This is the front piece of a 230 V, 16 A outdoor adapter. It takes a Schuko plug and carries a sprung lid. Sizes run from the front of its flange, on the well's axis, hinge up.

- Well: CEE 7/3, 39 mm across, floor at -9.5. A soft collar, moulded on later, continues the wall from +1.8.
- Earth bow: 0.6 mm strip, 5.5 wide, upright across the floor, under a 0.7 mm rivet dome.
- Contact carrier: against the back at -12.3, screwed on at (10.3, 12.1) and (-10.3, -12.1). Its shutter reaches -11.9.
- Body: 50 mm square, four 3.5 mm countersunk screws on a 38 mm square.
- Lid: 19.6 mm arm on a 4 mm pin at y = 30.7, +8.3. At 100 degrees its heel is 4.6 mm behind the pin and 4.5 above.
- Loads: 100 N on the face; 20 N on the open lid, 57 mm from the pin.

100,000 a year.

The well floor has the most to hold. It is 2.8 mm thick. A 1.3 mm groove sinks the earth bow so far that the rivet's dome is level with the floor and the plug still seats fully. The groove falls away toward its ends, so that the bow can spring. Behind the floor, two blind posts place the carrier and take its screws, so no screw reaches the well.

The hinge block is 24 mm wide, with a 20.2 mm notch for the arm. The notch's floor at +3.7 stops the lid's heel at 100 degrees. There the pin sees about 20 x 57 / 4.5 = 250 N, and each 1.7 mm cheek 125 / (4 x 1.7) = 18 MPa.

The flange is 3 mm thick, which leaves 1.25 mm under the countersinks. Three grooves in it key the collar.

I injection-mould it in PA6 V0, which is tough against knocks and flame-retardant beside live parts. Side pins form the hinge bores, and the guides are cored from behind.

CAD program (CadQuery, mm):

```python
"""Socket housing."""

import cadquery as cq
from math import acos, atan2, degrees, hypot

DRAFT = 0.6
FLANGE, FLANGE_R, FLANGE_T = 50, 4, 3
SCREW_SQUARE = 38
SINK_D = 7.3
SCREW_HOLE = 3.8
WELL_R = 19.5
WELL_FLOOR = -9.5
HOLE_D, HOLE_X = 5.5, 9.5
GUIDE_X = 16.9
GUIDE_NOTCH = 5.5
CUP_R, CUP_BACK, WALL_TOP, ROOT_DEEP = 21.6, -12.3, 1.8, 1.5
COLLAR_R = 23
BLOCK_W, BLOCK_LOW, BLOCK_TOP, BLOCK_FRONT = 24, 23, 37.6, 12.8
NOTCH_W, NOTCH_FLOOR = 20.2, 3.7
LID_OPEN = 92
HINGE_Y = 30.7
HINGE_Z = 8.3
HINGE_D = 4
HINGE_NECK = 4.2
HINGE_TIGHT = 0.08
POCKET_END = 24.8
COIL_WIRE = 1
COIL_R = 2.7
COIL_TURNS = 13
COIL_PITCH = 1.05
COIL_LEG = 7
COIL_SHUT = degrees(acos((HINGE_Y - POCKET_END - COIL_WIRE / 2) / hypot(COIL_R, COIL_LEG)) - atan2(COIL_LEG, COIL_R))
COIL_ANGLE = 360 * COIL_TURNS + COIL_SHUT + LID_OPEN
COIL_L = COIL_PITCH * COIL_ANGLE / 360
STRIP_T = 0.6
BOW_SLOT = 6.2
RIVET_DOME = 0.7
BOW_SEAT = WELL_FLOOR - RIVET_DOME - STRIP_T
BOW_BEARS, BOW_ROOM = 15, (19.7, 20.6, 21)  # radii to which the legs may spread: at the floor, the top of the wall and the curl
RIVET_D = 4.2
TRAY_FLOOR = -18.6
TAPPING_PILOT = 2.3
POST_R, POST_END, POSTS = 2.9, TRAY_FLOOR - 0.8, [(10.3, 12.1), (-10.3, -12.1)]
WING_ROOF = -11
TOOTH_H = 0.35
SHUTTER_W, SHUTTER_EDGE, SHUTTER_TRAVEL = 27.8, -HOLE_D / 2, 5.5
WING_IN = 5.2
WING_END = 3.3
TOOTH_Y = WING_END + 0.3


def mirrored(half):
    """A symmetric line from its right half."""
    return [(-u, v) for u, v in reversed(half)] + list(half)


def level(z):
    """A horizontal workplane at height z."""
    return cq.Workplane("XY", origin=(0, 0, z))


def rounded(width, height, r):
    """A rectangle with rounded corners."""
    return cq.Sketch().rect(width, height).vertices().fillet(r)


def turned(*profile, start=0, arc=360):
    """A profile of (r, z) revolved about z."""
    part = cq.Workplane("XZ").polyline(profile).close().revolve(arc, (0, 0, 0), (0, 1, 0))
    return part.rotate((0, 0, 0), (0, 0, 1), start)


def collar_roots():
    """Three arcs by which the collar is keyed into the flange, clear of the hinge block's root."""
    return [turned((CUP_R, 0), (CUP_R + 1.1, 0), (CUP_R + 1, -ROOT_DEEP), (CUP_R + 0.05, -ROOT_DEEP), start=turn - 30, arc=60) for turn in (0, 180, 270)]


def hinge_bore(side):
    """The pin's shank is tight in the left cheek; it passes freely through the right one, where its knurled neck is tight."""
    r = ((HINGE_NECK if side > 0 else HINGE_D) - HINGE_TIGHT) / 2
    return cq.Workplane("YZ", origin=(side * (NOTCH_W / 2 - 0.5), HINGE_Y, HINGE_Z)).circle(r).extrude(side * FLANGE)


housing = (
    level(-FLANGE_T)
    .placeSketch(rounded(FLANGE, FLANGE, FLANGE_R))
    .extrude(FLANGE_T, taper=1)
    .faces(">Z").edges().fillet(0.8)
    .faces(">Z").workplane(origin=(0, 0, 0))
    .rarray(SCREW_SQUARE, SCREW_SQUARE, 2, 2)
    .cskHole(SCREW_HOLE, SINK_D, 90, depth=FLANGE_T)
)

# Hinge block, notched for the lid's arm
block = (
    cq.Workplane("YZ", origin=(-BLOCK_W, 0, 0))
    .polyline([(BLOCK_LOW, -FLANGE_T), (BLOCK_TOP, -FLANGE_T), (BLOCK_TOP - 0.2, BLOCK_FRONT), (BLOCK_LOW + 5, BLOCK_FRONT), (BLOCK_LOW + 0.15, 7.4)])
    .close()
    .extrude(2 * BLOCK_W)
    .edges(">Z").edges(">Y").fillet(7.5)
    .intersect(level(-FLANGE_T).rect(BLOCK_W, 2 * FLANGE).extrude(20, taper=DRAFT))
    .edges().filter(lambda e: abs(e.Center().x) > 1 and e.Center().z > 0).fillet(0.6)
    .cut(level(NOTCH_FLOOR).rect(NOTCH_W, 2 * FLANGE).extrude(BLOCK_FRONT, taper=-DRAFT))
    .cut(cq.Workplane(obj=cq.Solid.makeCone(COLLAR_R + 1.2, COLLAR_R + 1.3, NOTCH_FLOOR)))
)
housing = housing.union(block)

leg = (COIL_L / 2, HINGE_Y - COIL_R + 0.15)
housing = (
    housing
    # cored from behind
    .cut(level(-FLANGE_T).pushPoints([(0, HINGE_Y)]).placeSketch(rounded(NOTCH_W - 1, 8, 1)).extrude(FLANGE_T + NOTCH_FLOOR - 2, taper=1))
    # a boss with a blind slot for the spring's leg
    .union(cq.Workplane("XY", origin=(*leg, -0.2)).box(6, 4.4, 2.5, centered=(True, True, False)))
    .cut(level(NOTCH_FLOOR).pushPoints([leg]).slot2D(2.4, COIL_WIRE + 0.3).extrude(-2.5))
    .cut(hinge_bore(1))
    .cut(hinge_bore(-1))
)

# Well
housing = housing.union(turned((0, CUP_BACK), (CUP_R - 0.1, CUP_BACK), (CUP_R, -FLANGE_T), (CUP_R, WALL_TOP), (0, WALL_TOP)))
for root in collar_roots():
    housing = housing.cut(root)

# two notched guides
well_depth = WALL_TOP - WELL_FLOOR
well = (
    level(WALL_TOP).rect(2 * GUIDE_X, FLANGE).extrude(-well_depth, taper=DRAFT)
    .union(level(WALL_TOP).rect(FLANGE, GUIDE_NOTCH).extrude(-well_depth, taper=DRAFT))
    .intersect(level(WALL_TOP).circle(WELL_R).extrude(-well_depth, taper=DRAFT))
)
housing = housing.cut(well)

# cored from behind
housing = housing.cut(
    level(CUP_BACK)
    .rarray(2 * CUP_R, GUIDE_NOTCH + 7.5, 2, 2)
    .placeSketch(rounded(6, 4, 0.8))
    .extrude(-FLANGE_T - CUP_BACK, taper=DRAFT)
)

# groove of the earth bow; it falls away toward its ends, so that the bow can spring
groove = turned(
    (0, BOW_SEAT), (BOW_BEARS, BOW_SEAT), (BOW_ROOM[0], BOW_SEAT - 0.3), (BOW_ROOM[1], WALL_TOP), (0, WALL_TOP)
).intersect(level(WALL_TOP).rect(BOW_SLOT, FLANGE).extrude(CUP_BACK - WALL_TOP, taper=DRAFT))
housing = housing.cut(groove)

housing = (
    housing.copyWorkplane(level(WELL_FLOOR))
    .pushPoints([(0, 0)])
    .hole(RIVET_D + 0.1, depth=4)
    .copyWorkplane(level(WELL_FLOOR))
    .pushPoints([(-HOLE_X, 0), (HOLE_X, 0)])
    .cskHole(HOLE_D, HOLE_D + 0.6, 90, depth=4)
)

# room for the shutter's wings
room_l = WING_END - SHUTTER_EDGE + SHUTTER_TRAVEL + 1.1
housing = housing.cut(
    level(CUP_BACK)
    .pushPoints(mirrored([((WING_IN + SHUTTER_W / 2) / 2, SHUTTER_EDGE - 0.9 + room_l / 2)]))
    .placeSketch(rounded(SHUTTER_W / 2 - WING_IN + 0.8, room_l, 0.3))
    .extrude(WING_ROOF - CUP_BACK)
)

# teeth that catch the shutter when a single pin tilts it
housing = housing.union(
    level(WING_ROOF)
    .pushPoints(mirrored([(SHUTTER_W / 2 - 0.5, TOOTH_Y + 1.6 / 2)]))
    .rect(2.4, 1.6)
    .extrude(-TOOTH_H)
)

# posts that place the carrier and take its screws
post = turned((POST_R, CUP_BACK), (POST_R - 0.08, POST_END), (TAPPING_PILOT / 2 + 0.04, POST_END), (TAPPING_PILOT / 2 - 0.04, CUP_BACK))
for x, y in POSTS:
    housing = housing.union(post.translate((x, y, 0)))

result = housing
```
